One of these closes each end of a ferrite-magnet rotor that turns at 3,500 rpm. The finished rotor is balanced by taking metal out of them.

Neighbours, from the end face of the magnet rows:
- the shaft seat, 36 mm, runs 7 mm past the rows at the rear; in front a 40 mm collar stands 6 mm before them;
- the magnets reach 89 mm across, and a glass band wound over them needs 3 mm of support beyond each end;
- the rear hub has two pegs on a 53 mm circle, 7 mm across and 2 mm high.

The ring must not carry flux from pole to pole, and must still grip the shaft at 115 C. One part should serve both ends; 4,000 are needed a year.

Steel would short the magnets' flux at the rotor's ends, so the ring is aluminium 6061, which also drills easily for balancing. It is turned from bar.

Aluminium loosens on steel as it warms: over 95 K, a 36 mm seat loses about 0.04 mm. The bore is therefore 35.9 mm, and about 0.06 mm of the 0.1 mm shrink is left at 115 C.

The outside is 89 mm, level with the magnets, so the band runs straight on to it. A width of 6 mm fills the place between collar and magnets, and leaves metal to drill.

Two 8 mm holes go right through and clear the hub's 7 mm pegs. At the front they stay empty, which costs nothing and keeps one part for both ends.

CAD program (FreeCAD, mm):

```python
"""Balance ring. Its holes take the last hub's pegs."""

import math

import FreeCAD as App
import Part
from FreeCAD import Vector

LEAD_IN = 0.5
MAGNET_D = 89
PEG_CIRCLE = 53
RING_WIDTH, RING_HOLE = 6, 8
RING_PRESS = 0.1  # the aluminium rings go on heated, and still grip when the rotor is hot
CORE_SEAT_D = 36


def polar(radius, degrees):
    return radius * math.cos(math.radians(degrees)), radius * math.sin(math.radians(degrees))


RING_HOLES = [polar(PEG_CIRCLE / 2, angle) for angle in (0, 180)]


def tube(outer, bore, length, edge):
    ring = Part.makeCylinder(outer / 2, length).cut(Part.makeCylinder(bore / 2, length))
    return ring.makeChamfer(edge, [e for e in ring.Edges if isinstance(e.Curve, Part.Circle)])


ring = tube(MAGNET_D, CORE_SEAT_D - RING_PRESS, RING_WIDTH, edge=LEAD_IN)
for x, y in RING_HOLES:
    ring = ring.cut(Part.makeCylinder(RING_HOLE / 2, RING_WIDTH, Vector(x, y, 0)))

result = ring
Part.show(result)
```
